- Function: lower anchor for the telescopic stay that holds up a kiosk's hinged top.
- Stands on a flat 3 mm stainless roof above food equipment; spills and wet wiping are normal.
- Datum: the stay's centre plane and the roof's top face. The stay's eye is 7.6 mm thick, has a 14 mm outside diameter, and pivots 16 mm above the roof.
- The pivot is a stainless 303 shoulder screw: shoulder 5 mm in diameter and 8 mm long, then an M4 thread 6 mm long. The shoulder is centred on the eye.
- The stay pushes down and forward at about 34° to the roof. Its rating is 500 N.
- Sixty a year.

Two small upright plates stand one on each side of the eye. Both are the same piece, so sixty kiosks a year take 120. The model below is the right plate; the left one stands 14.35 mm further left. They are laser-cut from 6.35 mm stainless 304, welded along their outsides and ends to the roof, which is the same steel, and passivated. Welding leaves no hole in the roof for spills to pass. The seams inside, which no torch reaches, are then filled with food-grade silicone.

Their near faces stand 4 mm from the stay's centre plane, which leaves the eye 0.2 mm of play on each side. Both plates are drilled 5.1 mm for a plain 5 mm pin. A 5 mm rod and an 8 mm spacer hold them in line for welding.

Each plate is 24 mm long in the direction of the push and 26 mm high, with 8 mm radii on the top corners. At 500 N, bending along the two plates gives 415 N × 16 mm / 1220 mm³ = 5.4 MPa at the root, and the stay pushes midway between them, so there is no sideways offset to add. One plate would be strong enough itself, but it would hold the brief's screw on one side only: 500 N × 4 mm / 3.04 mm³ = 660 MPa at the thread's root, where stainless 303 yields at about 240 MPa, and the shoulder's seat, a ring 0.5 mm wide, is too narrow to count on.

So a plain 5 mm pin with a head and a split pin takes the screw's place. Held at both ends, the pin sees at most 500 N × 14.35 mm / 4 / 12.3 mm³ = 146 MPa. The pivot's designer is asked for it in stainless 303, 26 mm long under the head, with the split pin's hole 23 mm from the head: the plates measure 20.7 mm across. The same screw holds the stay's upper eye, also on one side only, so the designer of the hinged top is asked to hold that eye on both sides too.

The part in CadQuery (millimetres):

```python
"""Stay lug, one of two like plates, where the right one stands in the kiosk: x = 0 is the stay's centre plane, z = 1290 the roof's top face, y = 440 the pivot, and -y the front."""

import cadquery as cq

TOWER_Z = 1290
PIVOT = (5, 8, 6, 9, 4)  # the stay's shoulder screw; the pin here shares its diameter, and the gap between the plates its shoulder's length
STAY_FOOT = (0, 440, TOWER_Z + 16)
THICK_T = 6.35

_, y, z = STAY_FOOT
lug = (
    cq.Workplane("YZ", origin=(PIVOT[1] / 2, y, TOWER_Z))
    .rect(24, 2 * (z + 10 - TOWER_Z))
    .extrude(THICK_T)
    .intersect(
        cq.Workplane("XY", origin=(PIVOT[1] / 2, y, TOWER_Z))
        .box(THICK_T, 24, z + 10 - TOWER_Z, centered=(False, True, False))
    )
    .edges("|X and >Z")
    .fillet(8)
    .faces("<X")
    .workplane(origin=STAY_FOOT)
    .hole(PIVOT[0] + 0.1)  # for a plain pin
)

result = lug
```
